Fifty times a year we need the lift-off lid over the electronics bay of an outdoor patrol robot, which must keep rain out on a sponge seal and bear a leaning hand of 300 N over an opening 176 mm long, 364 mm wide at the rear and 212 mm at the front. From the middle of its rear seam, the frame below runs 206.5 mm to each side as far as 20.5 mm forward, then slants in to 120 mm each side at 220.5 mm forward; its M4 threads lie (to each side, forward) at 36 and 209.5, 108 and 209.5, 154 and 114, 195.5 and 11, and 65 and 11 mm. A shallow cover rides on the lid, held at 75 and 85 mm and by the screws at 65 and 11 mm, and a fixed deck of the same outline starts 0.3 mm behind the seam.

The lid has to lie flat on its seal and carry a hand, so it is one plane plate with no folds. In 3 mm 5052 a 300 N push at the middle of the opening bends it 1 to 2 mm between the front and rear screws; 2 mm sheet would bend more than three times as far. It weighs about 0.6 kg, which one hand lifts.

Laser cutting gives outline and holes in one pass. The cut edges are then broken by 0.3 mm, because people handle them, and the plate is powder coated. The outline follows the frame, with 5 mm radii on all corners but the two at the seam, which stay square, and the rear edge stops 0.3 mm short of the seam, which leaves a 0.6 mm gap to the deck.

Eight 5 mm holes give the M4 screws half a millimetre of play each way. Four 7.1 mm holes take pressed-in posts for the cover: two to hold it, and two through which the last pair of screws reaches the frame. These four holes keep their sharp edges and are masked from the powder, or the posts would not enter and grip.

CAD program (FreeCAD, mm):

```python
"""Deck hatch. Its front is toward -y and its underside lies on z = 0; the middle of the rear seam is at (0, -120)."""

import math
import FreeCAD as App
import Part
from FreeCAD import Vector

CLEAR = {3: 3.4, 4: 4.5, 5: 5.5, 6: 6.6, 8: 9}  # ISO 273, medium
STANDOFF_HOLE = {3: 4.2, 4: 7.1}
FACET_RUN = 2.32  # length a corner facet gains for each millimetre of width
SKIRT_HIGH = (203, (118, 337))
FRAME_W = 22
DECK_T = 3
DECK_LAP = 3.5
SEAM_Y, SEAM_GAP, SEAM_X = -120, 0.6, 65  # ahead of the seam, the lid lifts off with its part of the shallow cover, here called plinth
SEAM_ROWS, DECK_SIDE, DECK_FRONT = (SEAM_Y - FRAME_W / 2, SEAM_Y + FRAME_W / 2), 195.5, -329.5
DECK_SCREWS = [(s * x, y) for x, y in ((36, DECK_FRONT), (108, DECK_FRONT), (154, -234), (DECK_SIDE, SEAM_ROWS[0])) for s in (-1, 1)]
HATCH_SCREWS = [(s * SEAM_X, SEAM_ROWS[0]) for s in (-1, 1)]  # through plinth and hatch
PLINTH_SCREWS = [(s * 75, -205) for s in (-1, 1)]
PLINTH_HOLES = PLINTH_SCREWS + HATCH_SCREWS


def octagon_front(size, grow=0, run=FACET_RUN):
    """The front corners of the plan of deck and lid together, anticlockwise from the -x side, with every side moved out by grow."""
    side, (end, length) = size[0] + grow, size[1]
    end, length = end + grow * (math.hypot(1, run) - 1) / run, length + grow
    kink = length - (side - end) * run
    return [(-side, -kink), (-end, -length), (end, -length), (side, -kink)]


def holes(spots, diameter, start, end):
    return [Part.makeCylinder(diameter / 2, end - start, Vector(x, y, start)) for x, y in spots]


def make_deck_hatch(radius=5):
    front = octagon_front(SKIRT_HIGH, DECK_LAP)
    side, seam = SKIRT_HIGH[0] + DECK_LAP, SEAM_Y - SEAM_GAP / 2
    points = [Vector(x, y, 0) for x, y in front + [(side, seam), (-side, seam)]]
    deck = Part.Face(Part.makePolygon(points + points[:1])).extrude(Vector(0, 0, DECK_T))

    # the corners at the seam stay sharp
    upright = [e for e in deck.Edges if e.BoundBox.ZLength > DECK_T / 2 and e.CenterOfMass.y < seam - 1]
    deck = deck.makeFillet(radius, upright)

    return deck.cut(
        holes(DECK_SCREWS, CLEAR[4] + 0.5, 0, DECK_T)
        + holes(PLINTH_HOLES, STANDOFF_HOLE[4], 0, DECK_T)
    )


result = make_deck_hatch()
Part.show(result)
```
